We need the corner piece at the base of a welded machine frame, 80 a year. It joins three 25 mm square stainless tubes and takes a levelling foot.

Measure from the frame's outer bottom corner: X across, Y along the side, Z up.
- Post: X 0–25, Y 0–25, rising from Z 25.
- Side rail: X 0–25, Z 0–25, running away along Y.
- Cross rail: Z 0–25, running away along X. At the two front corners it lies at Y 22.3–47.3, at the two rear ones at Y 0–25.
- Foot: M12 stud at X 29.3, Y 14.3, entering from below up to Z 22.

Cabinet walls lie against X = 0 and Y = 0. Left and right corners are mirrored. The machine weighs up to 250 kg and may rock onto two feet, so allow 1.25 kN on one. Chemical drips are possible.

One block should serve all four corners. I make it a plain slab, 25 thick like the rails, with its thread right through: turned over, it becomes its own mirror image.

The cross rail sits as far along as Y 47.3, so a length of 50 gives both rail positions a full face to weld to. The foot's thread ends at X 35.3; a width of 40 leaves 4.7 mm of steel beside it.

The post isn't welded all round. The thread begins at X 23.3, so its open top runs 1.7 mm under the post's wall, and a bead along X 25 would run into it. A blind thread would spare the bead, but then the block couldn't be turned over. So I leave that bead out from Y 6 to Y 22 and have the other three sides welded in full; the foot's load presses the post and block together at the gap.

The stud engages 22 mm. At 1.25 kN its 84 mm² stress area sees 15 MPa, so strength decides nothing here; the rails' positions do.

Stainless 304 welds to the tubes and stands the drips. The blocks are sawn from 50 × 40 bar, then drilled 10.2 and tapped M12. No milling is needed, because the welds take up the saw's tolerance.

The model, in OpenSCAD:

```openscad
// Foot block. The origin is on the foot's axis, halfway up the block:
// X 29.3, Y 14.3, Z 12.5 from the frame's outer bottom corner.

$fn = 96;

WALL = 12.7;  // 1/2 inch PP sheet
TUBE = 25;
FOOT_BLOCK = [40, 50];
// The foot's axis from the outside of the cabinet walls, which is WALL beyond the frame
FOOT_X = 42;
FOOT_Y = 27;

linear_extrude(height = TUBE, center = true)
    difference() {
        translate([WALL - FOOT_X, WALL - FOOT_Y])
            square(FOOT_BLOCK);
        circle(r = 6);  // M12 for the foot; the post's bead is left out beside it
    }
```
